- What it does: seals and insulates the live parts in a solar panel's middle junction box, and leads heat away from its diode.
- Datum: the box's underside, z = 0.
- Box: 96 x 46 mm inside at the rim, floor top at z = 1.5, rim at z = 14, with a 13 mm window in the floor.
- Below: a 1 mm sealant bed, then a 12 mm hole through glass and film down to z = -3.6, where ribbons emerge.
- Live metal up to z = 6.8; diode body up to z = 8.3, giving 6 W when the panel is shaded.
- Lid: its tongue comes down to z = 11.5 and must stay free.
- Solder joints and glass must not be strained between -40 and +85 °C.
- IP68; 200,000 a year.

A liquid is the only filler that reaches under the terminals and down the hole in the glass. Two-part silicone cures in place, sticks to plastic, copper and glass, and stays soft in the cold, so it does not pull on the solder joints. It is filled to conduct 0.7 W/mK, which helps the diode shed its 6 W.

The panel lies face down for pouring, so the box is its own mould. The one free size is the fill level, set at z = 11. That covers the diode body by 2.7 mm and the highest live metal by 4.2 mm, and leaves 0.5 mm below the lid's tongue. A higher fill would soon glue the lid in or hold it off its rim.

The part in CadQuery (millimetres):

```python
"""Middle potting."""

import cadquery as cq

CELL_W = 182
CELL_T = 0.13
COLUMN_GAP = 2
COLUMN_PITCH = CELL_W + COLUMN_GAP
GLASS_T = 2
TAIL_HOLE_D = 12
FILM_STOCK = 0.45  # as cut from the roll
FILM_T = FILM_STOCK + (CELL_T + 0.015) / 2  # with its half of the cells and of the copper's mean thickness
PRINT_T = 0.03  # the white grid inside the rear glass
REAR_Z = FILM_T + PRINT_T + GLASS_T
RIBBON_W = 6
RIBBON_T, RIBBON_R = 0.4, 0.8
RIBBON_REACH = COLUMN_PITCH - 4  # from the middle of a group
RIBBON_Z = (RIBBON_T - CELL_T) / 2
TAIL_X, TAIL_TIP_X = 2.5, 8
BED_T = 1
BOX_Z = REAR_Z + BED_T
BOX_L, BOX_W, BOX_H, BOX_R, WALL, FLOOR_T, DRAFT = 100, 50, 14, 5, 2, 1.5, 1
POTTING_Z, WINDOW_D, ROOT_R = 11, 13, 0.6
SEAT_Z, SEAT_D, RIB_X, RIB_T, RIB_L = 3, 4.5, 15, 1.2, 26  # under the terminals
POST_X, POST_Y, HEAD_D, HEAD_H = 28, 16, 4.5, 1.2
TERMINAL_T, TERMINAL_W, TERMINAL_GAP, TERMINAL_END, TERMINAL_R = 0.8, 43, 3, 46, 0.6
TAB_X, TAB_ROOT, TAB_W, RELIEF_W = 3.5, 11, 7, 1.5
TERMINAL_TOP = SEAT_Z + TERMINAL_T
DIODE_L, DIODE_W, DIODE_H, DIODE_TAB, DIODE_Y = 9, 10.2, 4.5, 1.3, 12
LEG_L, LEG_W, LEG_T, LEG_H, LEG_PITCH, FOOT_L = 4.9, 1.2, 0.5, 3, 5.08, 2.5


def make_outer_ribbon():
    """A tail rises through the rear glass and is then folded onto its terminal."""
    top = BOX_Z + TERMINAL_TOP + RIBBON_T / 2
    path = (
        cq.Workplane("XZ")
        .moveTo(TAIL_TIP_X, top)
        .lineTo(TAIL_X + RIBBON_R, top)
        .tangentArcPoint((-RIBBON_R, -RIBBON_R))
        .lineTo(TAIL_X, RIBBON_Z + RIBBON_R)
        .tangentArcPoint((RIBBON_R, -RIBBON_R))
        .lineTo(RIBBON_REACH, RIBBON_Z)
    )
    start = cq.Plane(origin=(TAIL_TIP_X, 0, top), xDir=(0, 1, 0), normal=(-1, 0, 0))
    return cq.Workplane(start).rect(RIBBON_W, RIBBON_T).sweep(path)


def tub(inset, floor, radius):
    """The box's outline, drafted from the rim down to a floor."""
    outline = (
        cq.Sketch()
        .rect(BOX_L - 2 * inset, BOX_W - 2 * inset)
        .vertices()
        .fillet(BOX_R - inset)
    )
    return (
        cq.Workplane(cq.Plane(origin=(0, 0, BOX_H), xDir=(1, 0, 0), normal=(0, 0, -1)))
        .placeSketch(outline)
        .extrude(BOX_H - floor, taper=DRAFT)
        .faces("<Z")
        .edges()
        .fillet(radius)
    )


def make_terminal():
    """A heat spreader. Two slots free a tab for the ribbon's tail, so that soldering leaves the rest cool."""
    near, side = TERMINAL_GAP / 2, TERMINAL_W / 2
    tab, slot = TAB_W / 2, TAB_W / 2 + RELIEF_W
    return (
        cq.Workplane("XY")
        .polyline([
            (near, -side), (TERMINAL_END, -side), (TERMINAL_END, side), (near, side),
            (near, slot), (TAB_ROOT, slot), (TAB_ROOT, tab), (TAB_X, tab),
            (TAB_X, -tab), (TAB_ROOT, -tab), (TAB_ROOT, -slot), (near, -slot),
        ])
        .close()
        .extrude(TERMINAL_T)
        .edges("|Z")
        .fillet(TERMINAL_R)
    )


def make_diode():
    """The cathode tab lies toward +x, the two anode legs toward -x."""
    diode = (
        cq.Workplane("XY")
        .box(DIODE_L, DIODE_W, DIODE_H, centered=(False, True, False))
        .union(cq.Workplane("XY").box(DIODE_L + DIODE_TAB, DIODE_W, DIODE_TAB, centered=(False, True, False)))
    )
    knee = FOOT_L - LEG_L
    leg = (
        cq.Workplane("XZ")
        .polyline([
            (-LEG_L, 0), (knee, 0), (knee, LEG_H - LEG_T), (0, LEG_H - LEG_T), (0, LEG_H),
            (knee - LEG_T, LEG_H), (knee - LEG_T, LEG_T), (-LEG_L, LEG_T),
        ])
        .close()
        .extrude(LEG_W / 2, both=True)
    )
    for side in (-1, 1):
        diode = diode.union(leg.translate((0, side * LEG_PITCH / 2, 0)))
    return diode


# ribs, seats and riveted heads of the posts for the terminals
ribs = (
    cq.Workplane("XY", origin=(0, 0, FLOOR_T))
    .pushPoints([(-RIB_X, 0), (RIB_X, 0)])
    .rect(RIB_T, RIB_L)
    .extrude(SEAT_Z - FLOOR_T, taper=DRAFT)
)
seats = (
    cq.Workplane("XY", origin=(0, 0, FLOOR_T))
    .rarray(2 * POST_X, 2 * POST_Y, 2, 2)
    .circle(SEAT_D / 2)
    .extrude(SEAT_Z - FLOOR_T, taper=DRAFT)
)
heads = (
    cq.Workplane("XY", origin=(0, 0, TERMINAL_TOP))
    .rarray(2 * POST_X, 2 * POST_Y, 2, 2)
    .circle(HEAD_D / 2)
    .extrude(HEAD_H, taper=DRAFT)
)

# A fin between the terminals bars a reversed diode; a lug on the plus end keys the box in its placing jig.
fin = (
    cq.Workplane("XY", origin=(0, -DIODE_Y, FLOOR_T))
    .rect(FLOOR_T, DIODE_W)
    .extrude(TERMINAL_TOP + DIODE_H - FLOOR_T, taper=DRAFT)
)
lug = (
    cq.Workplane(cq.Plane(origin=((BOX_L + WALL) / 2 + WALL / 2 - WALL / 2, 0, BOX_H), xDir=(1, 0, 0), normal=(0, 0, -1)))
    .rect(2 * WALL, WALL)
    .extrude(BOX_H, taper=DRAFT)
)

tail = make_outer_ribbon().translate((0, 0, -BOX_Z))
terminal = make_terminal().translate((0, 0, SEAT_Z))
buried = [
    ribs, seats, heads, fin, lug,
    tail, tail.rotate((0, 0, 0), (0, 0, 1), 180),
    make_diode().translate((0, DIODE_Y, TERMINAL_TOP)),
    terminal, terminal.rotate((0, 0, 0), (0, 0, 1), 180),
]

fill = (
    tub(WALL, FLOOR_T, ROOT_R)
    .cut(cq.Workplane("XY", origin=(0, 0, POTTING_Z)).box(BOX_L, BOX_W, BOX_H, centered=(True, True, False)))
    .union(cq.Workplane("XY", origin=(0, 0, -BED_T)).circle(WINDOW_D / 2).extrude(BED_T + FLOOR_T))
    .union(cq.Workplane("XY", origin=(0, 0, -BOX_Z)).circle(TAIL_HOLE_D / 2).extrude(REAR_Z))
)
for piece in buried:
    fill = fill.cut(piece)

result = fill
```
